- Function: hold a track's recoil spring compressed, and move the whole spring pack to set the belt's tension.
- Datum: front face of the yoke plate, where an M20 castle nut bears.
- A second castle nut bears 280 mm behind it, facing rearward. Both nuts are 22 mm high, slotted from 16 mm up, and are locked to the rod by 4 mm spring pins.
- An anchor plate, tapped M20 and 20 mm thick, begins 363 mm behind. A jam nut locks against its front.
- Travel through the anchor: 30 mm forward, 35 mm back, turned by a spanner on the rear nut with about 110 N m.
- Ahead of the datum, 35 mm is free when the spring yields.
- Load: 28 kN pull between the nuts; 43 kN push from rear nut to anchor.
- Wet and muddy; 120 a year.

A straight M20 rod does both jobs. It is cut from drawn 42CrMo4, 450 mm long, threaded at both ends, cross drilled and zinc plated.

The thread's stress area is 245 mm². The 28 kN pull gives 114 MPa. The 43 kN push also passes the rear cross hole, where about 174 mm² remain, and gives 247 MPa there. That leaves room for the spanner's torsion.

The rod stands 27 mm ahead of the yoke plate, inside the 35 mm that is free. The front thread is 35 mm long. The rear one is 155 mm, because it serves the rear nut, the jam nut and the anchor. With the pack fully forward, the rod still fills the anchor's 20 mm and stands 10 mm beyond it.

Two 4 mm holes, 8 and 326 mm from the front end, meet the nuts' slots. With both nuts pinned, turning one turns the rod, and the spring's preload can't change.

CAD program (CadQuery, mm):

```python
"""Tension rod. Threaded M20 at both ends, and cross drilled for the pins of the two nuts that cage the spring; z = 0 is its front end."""

import cadquery as cq

IDLER_X = -400
YOKE_X = IDLER_X + 217
YOKE_BASE_T = 20
SPRING_L = 240
SPRING_X = YOKE_X + YOKE_BASE_T
SEAT_T = 10
TENSION_ROD_L = 450
SPRING_NUT_X = SPRING_X + SPRING_L + 2 * SEAT_T
ROD_X = YOKE_X - 27
CASTLE_HEX = 16
CASTLE_H = 22
CASTLE_D = 28
CAGE_PIN_D = 4
CAGE_PINS = [x + way * (CASTLE_HEX + CASTLE_H) / 2 - ROD_X for x, way in ((YOKE_X, -1), (SPRING_NUT_X, 1))]  # from the rod's front end


rod = cq.Workplane("XY").circle(20 / 2).extrude(TENSION_ROD_L).faces("|Z").edges().chamfer(1.5)
pins = (
    cq.Workplane("XZ")
    .pushPoints([(0, z) for z in CAGE_PINS])
    .circle(CAGE_PIN_D / 2)
    .extrude(CASTLE_D / 2, both=True)
)

result = rod.cut(pins)
```
